- Damps the swinging arm of a belt tensioner by rubbing between a fixed aluminium housing and a steel plate that turns with the arm.
- Datum: the plate's flat front face, and the pivot axis.
- The housing's floor lies 2 mm in front of the datum, in a recess 60.7 mm across.
- The floor has eight pockets, evenly spaced at radius 25.5 mm: 7 mm long radially, 4 mm wide at the mouth, 1.8 mm deep, with 15 degree flanks.
- The plate is 60 mm across. Inside a diameter of 34 mm it is stepped and no use for rubbing.
- A spring presses the parts together with 580 N and follows up to 0.9 mm of wear.
- Wanted: at least 5 N m of friction, both ways, without backlash.
- Swing: 40 degrees, mostly small fast movements. -40 to 120 °C.
- 60,000 a year.

With 580 N available, 5 N m needs a large radius and a high, steady friction coefficient. Phenolic (bakelite) stands the heat and can be pressed to shape in one step.

The ring fills the recess: 59 mm outside and 43 mm inside, which puts its effective radius at 25.7 mm. At an assumed coefficient of 0.4 it gives 580 x 0.4 x 0.0257 = 6 N m. The pressure is 580 N on 1,282 mm², or 0.45 MPa. Friction and wear have to be tested with the real compound.

The body is 2 mm thick, to fill the gap. Eight keys, 6 mm long and 1.5 mm high, stand on its back. Their 15 degree flanks wedge into the pockets and take up backlash. For that the keys are 4.2 mm wide at the root, 0.2 mm more than the pockets at the mouth. With keys of 4 mm the ring's back would land on the housing's floor just as the flanks touch, and any key that is moulded narrow or wears would have backlash. The extra width holds the back 0.1 / tan 15° = 0.37 mm off the floor; the plate and arm sit as much further back, and have room for it. The keys' tips stay 1.8 - 1.5 + 0.37 = 0.67 mm off the pocket floors. The ring then spans from key to key, so its strength has to be tested in the worn state too. The rubbing face is plain and flat.

The part in CadQuery (millimetres):

```python
"""Friction disc. A friction lining, keyed to the housing's floor; the rear plate rubs on it."""

import cadquery as cq

RECESS_FLOOR = 5
PLATE_T = 3
DISC_D, DISC_HOLE = 59, 43  # 6 N m of friction at a coefficient of 0.4
KEYS, KEY_L, KEY_W, KEY_H, KEY_FLANK = 8, 6, 4.2, 1.5, 15  # wedges, 0.2 wider than the pockets, to seat without backlash


def bar(length, width, r=0.8):
    """A rectangle with round corners."""
    return cq.Sketch().rect(length, width).vertices().fillet(r)


def disc_keys(z, length, height):
    """The wedges on the friction disc's back."""
    key = (
        cq.Workplane("XY", origin=(0, 0, z))
        .placeSketch(bar(length, KEY_W, 1))
        .extrude(height, taper=KEY_FLANK)
        .val()
    )
    return (
        cq.Workplane("XY")
        .polarArray((DISC_D + DISC_HOLE) / 4, 0, 360, KEYS)
        .eachpoint(lambda loc: key.moved(loc), True)
    )


thickness = RECESS_FLOOR - PLATE_T
lining = (
    cq.Workplane("XY")
    .circle(DISC_D / 2)
    .circle(DISC_HOLE / 2)
    .extrude(thickness)
    .union(disc_keys(thickness, KEY_L, KEY_H))
)

result = lining
```
